- Supports the lying run of a cable chain on the back of a moving beam.
- Measure x along the beam from the middle of its driving carriage, negative toward the free end; depth from the beam's rear face; height from the row of threads below. All in mm.
- Beam: flat rear face with M4 threads at x -660, -440 and -220.
- Chain: 40 wide, lying 10 to 50 behind the beam, on a surface 14 above the threads. Its fixed end is at x -370, with two M4 threads 18 and 42 behind the beam. From there it lies toward the free end, as far as x -690 at full travel.
- Cables reach the chain's fixed end from the carriage's side and need tying down.
- Gussets stand on the beam's rear face beyond x -789 and x -74.
- Load about 10 N; the beam moves at up to 250 mm/s.
- 60 a year.

A light load on a long strip calls for folded sheet. One bend in 1.5 mm DC01 makes a 24 mm flange against the beam and a shelf 62 mm deep. The chain's outer side is 50 mm out, so 12 mm remain beside it.

The shelf runs from x -700 to -180. The left end carries the chain to its farthest lying point at -690. The right end gives the cables 190 mm of support before they enter the chain, with four 7 mm holes for ties. Both ends stay clear of the gussets.

Three M4 button screws hold the flange, and two more hold the chain's end bracket.

At the bend, 10 N acting 30 mm out give 300 N mm on a modulus of 520 x 1.5² / 6 = 195 mm³, or 1.5 MPa. Thinner sheet would carry that too, but the chain also needs a shelf that stays flat. Laser cutting, one bend and black powder coat need no tool of their own.

CAD program (build123d, mm):

```python
"""Cable shelf. x is measured as in the brief; the beam's rear face lies at y -25, and the row of threads at z 126."""

import math
from typing import NamedTuple
from build123d import *

UP = (0, 0, 1)
DOWN = (0, 0, -1)
RIGHT = (1, 0, 0)
FRONT = (0, -1, 0)
BACK = (0, 1, 0)
CUT = Mode.SUBTRACT
SHEET = 1.5
LANE_Y = 260
CARRIAGE_HALF = 28
BLOCK_HALF = 35
BED = 20
STAGE_X, Y_AXIS_Z, HEAD_OFFSET = 1120, 1112, 80
X_CHAIN_AT = (750, 425)
SADDLE_AT = Pos(STAGE_X, LANE_Y + 2 * HEAD_OFFSET, Y_AXIS_Z + CARRIAGE_HALF)
WAYS = {"x": RIGHT, "y": BACK, "z": UP}
CLEARANCE = {3: 3.4, 4: 4.5, 5: 5.5, 6: 6.6, 8: 9}
COUNTERBORE = {3: 6, 4: 8, 5: 10, 6: 11, 8: 15}


def along(at, way):
    """A place at a point, with its z axis along way."""
    return Location(Plane(at, z_dir=way))


def sketch(axis, at, corners):
    """An outline across an axis: corners (y, z), (x, z) or (x, y), each with its radius if it is rounded."""
    with BuildSketch() as shape:
        Polygon(*[c[:2] for c in corners], align=None)
        for u, v, radius in (c for c in corners if len(c) > 2 and c[2]):
            fillet(shape.vertices().sort_by_distance((u, v, 0))[0], radius)
    return {"x": Plane.YZ.offset(at), "y": Plane.XZ.offset(-at), "z": Plane.XY.offset(at)}[axis] * shape.sketch


def prism(axis, start, end, corners, mode=Mode.ADD):
    extrude(sketch(axis, start, corners), amount=end - start, dir=WAYS[axis], mode=mode)


def rods(points, way, d, length, mode=Mode.ADD):
    with Locations(*[along(p, way) for p in points]):
        Cylinder(d / 2, length, align=(Align.CENTER, Align.CENTER, Align.MIN), mode=mode)


def holes(points, way, d, depth):
    rods(points, way, d, depth, CUT)


def fold(axis, start, end, line, thick=SHEET, radius=None):
    """Sheet that is bent along an axis. The line is the face that lies outside at its first corner."""
    points, radius = [Vector(*p) for p in line], radius or thick
    ways = [(b - a).normalized() for a, b in zip(points, points[1:])]
    turns = [math.copysign(1, a.cross(b).Z) for a, b in zip(ways, ways[1:])]
    inward = [Vector(-w.Y, w.X) * turns[0] * thick for w in ways]
    shifts = [inward[0], *(a + b for a, b in zip(inward, inward[1:])), inward[-1]]
    outer = [0, *(radius + thick if t == turns[0] else radius for t in turns), 0]
    inner = [0, *(radius if t == turns[0] else radius + thick for t in turns), 0]
    near = [(p.X, p.Y, r) for p, r in zip(points, outer)]
    far = [((p + s).X, (p + s).Y, r) for p, s, r in zip(points, shifts, inner)]
    prism(axis, start, end, near + far[::-1])


class Bolts(NamedTuple):
    """A set of like screws. Their heads bear at seats, sunk by sink; they point along way, and their thread begins grip further on."""
    kind: str
    d: int
    length: float
    grip: float
    way: tuple
    seats: list
    sink: float = 0

    def points(self, depth):
        return [Vector(seat) + Vector(self.way) * depth for seat in self.seats]

    def at(self, place):
        """The same screws, seen from the frame in which place is given."""
        start = place.position
        return self._replace(way=tuple((place * Pos(self.way)).position - start), seats=[tuple((place * Pos(s)).position) for s in self.seats])


def clear(*sets):
    """Clearance holes, counterbored where the heads are sunk."""
    for bolts in sets:
        holes(bolts.points(0), bolts.way, CLEARANCE[bolts.d], bolts.grip)
        if bolts.sink:
            holes(bolts.points(-bolts.sink), bolts.way, COUNTERBORE[bolts.d], bolts.sink)


def grid(xs, ys, zs):
    return [(x, y, z) for x in xs for y in ys for z in zs]


BUTTON = "Button screw"
CHAIN_Y = (20, 60)
CHAIN_END_BOLTS = Bolts(BUTTON, 4, 6, 2, UP, grid([0], (CHAIN_Y[0] + 8, CHAIN_Y[1] - 8), [-2]))
BEAM_Y = BLOCK_HALF - HEAD_OFFSET  # the beam's front face, from the middle of the driving carriage
CABLE_SHELF_X, CABLE_SHELF_TOP = (-700, -180), 140
CABLE_SHELF_BOLTS = Bolts(BUTTON, 4, 8, SHEET, FRONT, grid((-660, -440, -220), [BEAM_Y + BED + SHEET], [CABLE_SHELF_TOP - 14]))
X_CHAIN_Z = SADDLE_AT.position.Z + CABLE_SHELF_TOP
X_CHAIN_FOOT = Pos(X_CHAIN_AT[0], X_CHAIN_AT[1] - sum(CHAIN_Y) / 2, X_CHAIN_Z)
X_CHAIN_FOOT_BOLTS = CHAIN_END_BOLTS._replace(grip=SHEET).at(Pos(0, 0, 2 - SHEET))

back, (start, end) = BEAM_Y + BED, CABLE_SHELF_X
with BuildPart() as shelf:
    fold("x", start, end, [(back, CABLE_SHELF_TOP - 24), (back, CABLE_SHELF_TOP), (back + 62, CABLE_SHELF_TOP)])
    clear(CABLE_SHELF_BOLTS, X_CHAIN_FOOT_BOLTS.at(SADDLE_AT.inverse() * X_CHAIN_FOOT))
    holes(grid((end - 130, end - 20), (back + 10, back + 52), [CABLE_SHELF_TOP]), DOWN, 7, SHEET)  # for cable ties

result = shelf.part
```
